The middle bone of the index and ring fingers of a cord-driven robot hand, used in a dry laboratory. Datum: near joint axis, x toward the fingertip, y across, z to the palm side.

- Joint axes run along y at x = 0 and x = 32.
- Each joint has two 6 x 10 x 3 bearings at |y| = 3.7 to 6.7, with their outer rings in this part.
- The neighbours' journals are one piece with their tongues and reach |y| = 6.7. They enter from the ends; the bearings follow from the sides.
- Beyond |y| = 3.4 the neighbours leave a radius of 6.6 free round each axis.
- It bends toward the palm, 100° at the near joint and 70° at the far one.
- A 0.5 mm flexor with 13 N passes at y = 0, z = 3.2, and must stay in when bent.
- Two 0.8 mm cords at y = ±1 cross from radius 3 at the near axis to radius 4.3 at the far one.
- A return cord with 7 N is tied to the back near mid-length.
- 40 a year.

Journals that enter from the ends rule out closed bearing eyes. Both ends therefore have open cups, wide enough to pass a 6 mm journal. A lip on the back carries each cup just past half of its ring, so the bearing stays in place before the cords are tied. With a 6.3 mm outside radius the cups clear the neighbours by 0.3 and keep 1.3 mm of wall, except at the palm-side edge of each mouth. There the flat top at z = 4.1 thins it to 0.3 mm, which may chip under the reamer; the full wall alone still spans about 187° of the ring.

I print it in resin, which forms the crossed 1.2 mm cord channels inside the body, and ream the bearing seats to 9.97 for a light press.

The flexor runs in a slot on the palm side under two 2 mm steel pins at z = 4.6, which hold it down when the finger bends. A third pin at x = 14.4 on the back takes the return cord. All three are bonded in reamed holes, since a press fit could crack the resin. Between the cups the palm side is bevelled so that the neighbours' tongues can fold in.

The part in build123d (millimetres):

```python
"""Middle segment."""

import math
from bisect import bisect
from functools import cache
from itertools import accumulate
from build123d import *

PRESS = 0.03  # interference of a reamed bearing seat, and play of a reamed pin or bolt hole
DIGIT_BEARING = (6, 10, 3)  # MR106: bore, outside, width
PITCH_BEARING = (3, 8, 4)  # 693
YAW_BEARING = (15, 21, 4)  # 6702
PIN_D = 2
DIGIT_SEAT, PITCH_SEAT, YAW_SEAT = (sizes[1] - PRESS for sizes in (DIGIT_BEARING, PITCH_BEARING, YAW_BEARING))
PIN_HOLE = PIN_D + PRESS  # the pins are bonded, for a press fit would crack the resin
CORD_HOLE = 1.2
JOINT_SEAT = (3.7, 6.7)
CUP_R = 6.3
SEAT_LIP_D = 9.3
GUIDE_PINS, GUIDE_Z, RETURN_PIN = 7.3, 4.6, (0.45, -3.6)
STRAND_Y, MIDDLE_WRAP, END_WRAP = 1, 3, 4.3  # the ligament's strands, and their radii at the two joints
MIDDLE_LENGTH = {"Middle segment": 32, "Long middle segment": 34, "Short middle segment": 28, "Thumb middle segment": 38}
FIRST_GUIDE = {"Middle segment": 9.5, "Long middle segment": 10.4, "Short middle segment": 8.6, "Thumb middle segment": 15.8}
THUMB_SLOT = 10
ADD, CUT, KEEP = Mode.ADD, Mode.SUBTRACT, Mode.INTERSECT
SIDES = (1, -1)


def both(half):
    return (-half, half)


def on(side, span):
    return tuple(side * v for v in span)


def polar(radius, angle, centre=(0, 0)):
    return (centre[0] + radius * math.cos(math.radians(angle)), centre[1] + radius * math.sin(math.radians(angle)))


def axis(point, way, x_way=None):
    """A place at point whose z runs along way."""
    return Location(Plane(origin=point, z_dir=way, x_dir=x_way))


def spot(at, *point):
    return (at * Pos(*point)).position


def heading(at, *way):
    return spot(at, *way) - at.position


def block(x, y, z, mode=ADD):
    with Locations(tuple((a + b) / 2 for a, b in (x, y, z))):
        Box(*(abs(b - a) for a, b in (x, y, z)), mode=mode)


def rod(start, end, d, mode=ADD):
    run = Vector(end) - Vector(start)
    with Locations(axis(start, run)):
        Cylinder(d / 2, run.length, align=(Align.CENTER, Align.CENTER, Align.MIN), mode=mode)


def across(x, y, z, d, mode=ADD):
    rod((x, y[0], z), (x, y[1], z), d, mode)


def outline(points, plane=Plane.XY):
    """A polygon of (u, v) or (u, v, corner radius)."""
    with BuildSketch(plane) as sketch:
        turn = sum(a[0] * b[1] - b[0] * a[1] for a, b in zip(points, [*points[1:], points[0]]))
        Polygon(*[p[:2] for p in (points if turn > 0 else points[::-1])], align=None)
        for u, v, radius in (p for p in points if len(p) == 3):
            fillet(sketch.vertices().sort_by_distance((u, v, 0))[0], radius)
    return sketch.sketch


def profile(points, y, mode=ADD):
    """Extrudes an (x, z) outline between two widths."""
    extrude(outline(points, Plane.XZ.offset(-max(y))), amount=abs(y[1] - y[0]), mode=mode)


def turned(points, at=Location(), mode=ADD):
    """Revolves a (radius, height) outline about the z of at."""
    revolve(outline(points, Plane(at * Plane.XZ.location)), Axis(at.position, heading(at, 0, 0, 1)), mode=mode)


def seat(at, d, depth, clear=0.5):
    """A bore with a lead-in, cut down from the origin of at."""
    turned([(0, clear), (d / 2 + 0.2, clear), (d / 2 + 0.2, 0), (d / 2, -0.3), (d / 2, -depth), (0, -depth)], at, CUT)


def section(x, y0, y1, z0, z1, above, below, mid):
    """The outline across x: a superellipse, widest at height mid."""
    y, half, edges = (y0 + y1) / 2, (y1 - y0) / 2, []
    turns = [k * math.pi / 400 for k in range(401)]
    for high, power in ((z1 - mid, above), (z0 - mid, below)):
        rise = [abs(math.sin(t)) ** (2 / power) if 0 < k < 400 else 0 for k, t in enumerate(turns)]
        fine = [Vector(x, y + half * math.copysign(abs(math.cos(t)) ** (2 / power), math.cos(t)), mid + high * r) for t, r in zip(turns, rise)]
        run = [0, *accumulate((b - a).length for a, b in zip(fine, fine[1:]))]
        spots = [(bisect(run, s := run[-1] * k / 12) - 1, s) for k in range(1, 12)]
        points = [fine[0], *(fine[i] + (fine[i + 1] - fine[i]) * ((s - run[i]) / (run[i + 1] - run[i])) for i, s in spots), fine[-1]]
        ways = [Vector(0, 0, way * high).normalized() * (run[-1] / 12) for way in SIDES]
        edges.append(Edge.make_spline(points, ways, parameters=list(range(13)), scale=False))
    return Wire(edges)


def even(rows, count=20):
    """Rows at even steps, on curves that pass through the given ones without overshoot."""
    steps = [math.hypot(b[0] - a[0], max(abs(v - u) for u, v in zip(a[1:5], b[1:5]))) for a, b in zip(rows, rows[1:])]
    rates = [[(v - u) / h for u, v in zip(a, b)] for a, b, h in zip(rows, rows[1:], steps)]
    slopes = [rates[0], *([2 * p * q / (p + q) if p * q > 0 else 0 for p, q in zip(a, b)] for a, b in zip(rates, rates[1:])), rates[-1]]
    out = []
    for i in range(count):
        s, k = i * sum(steps) / (count - 1), 0
        while k < len(steps) - 1 and s > steps[k]:
            s, k = s - steps[k], k + 1
        t, h = s / steps[k], steps[k]
        out.append([(1 + 2 * t) * (1 - t) ** 2 * a + t * (1 - t) ** 2 * h * p + t * t * (3 - 2 * t) * b + t * t * (t - 1) * h * q
                    for a, b, p, q in zip(rows[k], rows[k + 1], slopes[k], slopes[k + 1])])
    return out


def body(rows, wall=0.0, dome=0.0, mid=None, at=Plane.XY):
    """A smooth solid along x through rows, moved in by wall; dome rounds its far end over that length."""
    rows = [(x, y0 + wall, y1 - wall, z0 + wall, z1 - wall, *(n if isinstance(n, tuple) else (n, n)), (z0 + z1) / 2 if mid is None else mid)
            for x, y0, y1, z0, z1, n in rows]
    if dome:
        x, y0, y1, z0, z1, above, below, z = rows.pop()
        rows += [(x - dome + (dome - wall) * math.sqrt(1 - f * f), y0 * f, y1 * f, z + (z0 - z) * f, z + (z1 - z) * f, above, below, z)
                 for f in (1, 0.97, 0.87, 0.7, 0.5, 0.3, 0.15)]
    return Solid.make_loft([at * section(*row) for row in even(rows)])


def cups(x, span, d=DIGIT_SEAT):
    """The pair of open seats for the bearings of the joint at x."""
    for side in SIDES:
        seat(axis((x, side * span[1], 0), (0, side, 0)), d, span[1] - span[0])


def horn_of_cup(x, start, end, y):
    """The lip that carries a cup past the middle of its bearing, and keeps it there until the ligament is tied"""
    with BuildSketch(Plane.XZ.offset(-max(y))) as lip:
        with Locations((x, 0)):
            Circle(CUP_R)
        add(outline([(x, 0), *(polar(3 * CUP_R, start + (end - start) * k / 3, (x, 0)) for k in range(4))]), mode=KEEP)
    extrude(lip.sketch, amount=abs(y[1] - y[0]))


def middle_pins(name):
    first, length = FIRST_GUIDE[name], MIDDLE_LENGTH[name]
    return [(first, GUIDE_Z), (first + GUIDE_PINS, GUIDE_Z), (RETURN_PIN[0] * length, RETURN_PIN[1])]


def end_wrap(name):
    return MIDDLE_WRAP if name.startswith("Thumb") else END_WRAP


def middle_back(length):
    """Rounds the back of a middle segment between its cups."""
    rows = [(-7, 9, -8.5, 4), (3, 7.8, -7.2, 4), (0.28 * length, 7.1, -5.5, 2.8), (0.45 * length, 7.1, -5.9, 2.8), (0.68 * length, 7.1, -5.1, 2.8), (length - 3, 7.8, -7.2, 4), (length + 7, 9, -8.5, 4)]
    return body([(x, -half, half, back, 14, (5, fullness)) for x, half, back, fullness in rows], mid=0)


@cache
def make_middle_segment(name):
    """Cups at both ends, and two pins under which the flexor runs."""
    length, pins, half = MIDDLE_LENGTH[name], middle_pins(name), JOINT_SEAT[1]
    first, second, top = pins[0][0], pins[1][0], GUIDE_Z + 2.3
    with BuildPart() as part:
        profile([(0, 4.1), (first - 3.4, 4.1, 1.5), (first - 1.4, top, 1.8), (first + 1.3, top, 1.8), ((first + second) / 2, top - 1, 2), (second - 1.3, top, 1.8),
                 (second + 1.4, top, 1.8), (second + 3.4, 4.1, 1.5), (length, 4.1), (length, -CUP_R), (0, -CUP_R)], both(half))
        chamfer([e for face in part.faces().filter_by(Axis.Y) for e in face.edges() if e.center().Z > 0], 0.5)
        for x, way, start, end in ((0, 1, -147, -85), (length, -1, -95, -33)):
            block((x, x + way * 1.2), both(JOINT_SEAT[0]), both(9), CUT)
            for side in SIDES:
                horn_of_cup(x, start, end, on(side, JOINT_SEAT))
            profile([(x, 0), (x + way * 3.2, 2.6), (x + way * 5.4, 4.6), (x, 4.6)], both(JOINT_SEAT[0]), CUT)
            block((x, x + way * 3.2), both(9), (3, 5), CUT)
            across(x, both(half), 0, SEAT_LIP_D, CUT)
            cups(x, JOINT_SEAT)
        add(middle_back(length), mode=KEEP)
        block((0, length), both(STRAND_Y + 0.5), (2.6, 9), CUT)
        for side in SIDES:  # the crossed channels of the ligament
            rod((0, side * STRAND_Y, -side * MIDDLE_WRAP), (length, side * STRAND_Y, side * end_wrap(name)), CORD_HOLE, CUT)
        block((0, pins[2][0] + 2.5), both(0.6), (-9, pins[2][1] + 1.6), CUT)
        if name.startswith("Thumb"):  # its ligament lies open on the back
            block((length - THUMB_SLOT, length), both(STRAND_Y + 0.4), (-9, -MIDDLE_WRAP / 2), CUT)
        for x, z in pins:
            across(x, both(9), z, PIN_HOLE, CUT)
    return part.part


result = make_middle_segment('Middle segment')
```
